This is a cross rib on top of a gantry carriage. The carriage's deck is a 15 mm steel plate that rests on two rails at x = -420 and +420 from its centre line. Over each rail stands a 10 mm thick cheek, 150 high, welded to the deck along its foot. A guide tower hangs under the deck. When the carriage brakes hard, the tower's two webs, at x = -215 and +215, load the deck with about 13 kN each, both up or both down, right under your rib. Carry that to the cheeks.

The rib also faces the other carriage on the same rails. It must hold a laser distance sensor with an M18 x 1 barrel at x = +45, 100 above the deck, and offer a flat place for a 60 x 60 adhesive reflector at x = -45, same height. We build 80 a year.

I treat the rib as a beam between the cheeks. The bending moment between the webs is 13,000 N x 205 mm = 2.7 kN m. A plate 8 mm thick and 150 mm high, level with the cheeks, has a section modulus of 30,000 mm³, so it sees about 90 MPa even without help from the deck. S235 carries that.

It is 830 mm long, to fit between the cheeks' inner faces, and its ends are welded to them. The lower corners are cut back by 10 mm to clear the seams between cheeks and deck.

The sensor screws straight into an M18 x 1 thread in the plate. The hole lies near the middle of the height, where it takes only about 4% off the stiffness. The plain face beside it takes the reflector. Laser cutting gives the outline; the thread is tapped afterwards.

The model, in build123d:

```python
"""Rear saddle rib."""

from functools import cache
from build123d import *

RIB_RELIEF = 10
RAIL_X = 420
CHEEK_T = 10
SADDLE_H = 150
SADDLE_RIB_T = 8
GAP_SENSOR = (45, 100)
PROBE = 18


def drill(points, d, plane=Plane.XY, depth=None):
    """Holes of diameter d at points of a plane, through all or to a depth."""
    with Locations(*[plane * Pos(*p) for p in points]):
        Hole(d / 2, depth)


def saddle_rib(points, d):
    """Stands on y = 0; its lower corners clear the cheeks' seams."""
    with BuildPart() as piece:
        with BuildSketch() as section:
            Rectangle(2 * RAIL_X - CHEEK_T, SADDLE_H, align=(Align.CENTER, Align.MIN))
            chamfer(section.vertices().group_by(Axis.Y)[0], RIB_RELIEF)
        extrude(amount=SADDLE_RIB_T / 2, both=True)
        drill(points, d)
    return piece.part


@cache
def make_rear_saddle_rib():
    return saddle_rib([GAP_SENSOR], PROBE)


result = make_rear_saddle_rib()
```
